Inside a latching relay, a coil must magnetise two steel yokes, first one way and then the other. Your part leads the magnetic flux through the coil and holds the two yokes as a rigid frame. All positions are in mm from the coil's centre, along its axis.

- Yokes: plates 1.52 thick with a 3.0 hole, inner faces at ±12.5. Their poles work with a rocker, so this distance must hold.
- Bobbin: it fills the 25 between the yokes. Its bore is 4.2 at the centre and widens to 4.4 at both ends.
- Room: 4.5 beyond each yoke's outer face.
- Duty: pulses of 20 ms at up to 0.35 A through 1,350 turns, with the direction reversed each time. Little magnetism may remain between pulses.

The frame is assembled once and never opened. One per relay, 200,000 relays a year.

Each pulse drives up to 1,350 x 0.35 = 473 ampere-turns through this part, in alternating directions. That calls for soft, low-carbon steel, which reverses easily. C10C is also soft enough to rivet, so the core can join the yokes without other parts. It is cold headed, then annealed, since heading hardens the steel and makes it hold more magnetism, and nickel plated last.

The body is 4.0 mm in diameter, as thick as the 4.2 mm bore allows with a little play, and gives the flux 12.6 mm². It is 25 mm long between its shoulders, and that length sets the distance between the yokes.

At each end a 3.0 mm tenon passes through the yoke and is riveted over to a head 4.0 mm across and 0.8 mm high. Such a head takes about 1.4 mm of tenon length. It pulls the yoke against the 0.5 mm wide shoulder, steel on steel, so the joint is stiff and adds hardly any air gap. The heads use less than 1 mm of the 4.5 mm outside the yokes.

CAD program (build123d, mm):

```python
"""Core. Both tenons are riveted over the yokes."""

from build123d import *

COIL_L = 20.2
CHEEK_T = 2.4
CORE_D = 4
TENON_D = 3
YOKE_T = 1.52
BOBBIN_HALF = COIL_L / 2 + CHEEK_T

with BuildPart() as core:
    Cylinder(CORE_D / 2, 2 * BOBBIN_HALF)
    Cylinder(TENON_D / 2, 2 * (BOBBIN_HALF + YOKE_T))
    with Locations(*[(0, 0, s * (BOBBIN_HALF + YOKE_T + 0.4)) for s in (-1, 1)]):
        Cylinder(CORE_D / 2, 0.8)

result = core.part
```
